Each levelling foot of a robot stand screws into a pad under the frame. We need 5,000 pads a year, five to a stand.

The pad is welded to the underside of a 150 mm square steel tube with a 4 mm wall; the flat part of that face is 134 mm wide. Take the point midway across this face, at the centre of the foot's hole, as datum. It lies 50 mm above the floor. The foot's M16 spindle, 2 mm pitch, stands on the datum's axis and passes through a 20 mm hole in the tube.

Below, the foot's hexagon reaches 19.5 mm above the floor, and an 8 mm lock nut goes between it and the pad. Leave at least 2 mm so that the stand can be lowered a little. When the arm swings at full stretch, one foot can see 4.5 kN down or 3.5 kN up. Indoor floor, mopped wet.

The tube's 4 mm wall is too thin for an M16 thread, so the pad supplies the thread and spreads the foot's load over the wall.

Height decides the thickness. Between the tube and the hexagon there are 50 − 19.5 = 30.5 mm. The lock nut takes 8, which leaves 22.5. A 20 mm plate uses most of that, gives the thread 1.25 diameters of length and keeps 2.5 mm for lowering the stand.

The pad is 90 mm square, cut from S235 plate, which welds readily to the tube. It leaves 22 mm of flat wall on either side for the fillet weld. At 4.5 kN the mean pressure under it is only about 0.6 MPa. The corners are rounded to 8 mm, so the weld can run round without stopping. The M16 thread goes right through, because the spindle has to rise into the tube. Bare S235 would rust on a floor that is mopped wet, so the pad is painted with the frame after welding, with its thread plugged.

CAD program (FreeCAD, mm):

```python
"""Foot pad. z = 0 is its underside; its top, at z = 20, lies against the tube, with the brief's datum at its centre."""

import FreeCAD as App
import Part
from FreeCAD import Vector

PAD = 90
PAD_T = 20
STEM_D = 16

plate = Part.makeBox(PAD, PAD, PAD_T, Vector(-PAD / 2, -PAD / 2, 0))
corners = [e for e in plate.Edges if e.BoundBox.ZLength > PAD_T / 2]
plate = plate.makeFillet(8, corners)

hole = Part.makeCylinder(STEM_D / 2, PAD_T + 2, Vector(0, 0, -1))

result = plate.cut(hole)
Part.show(result)
```
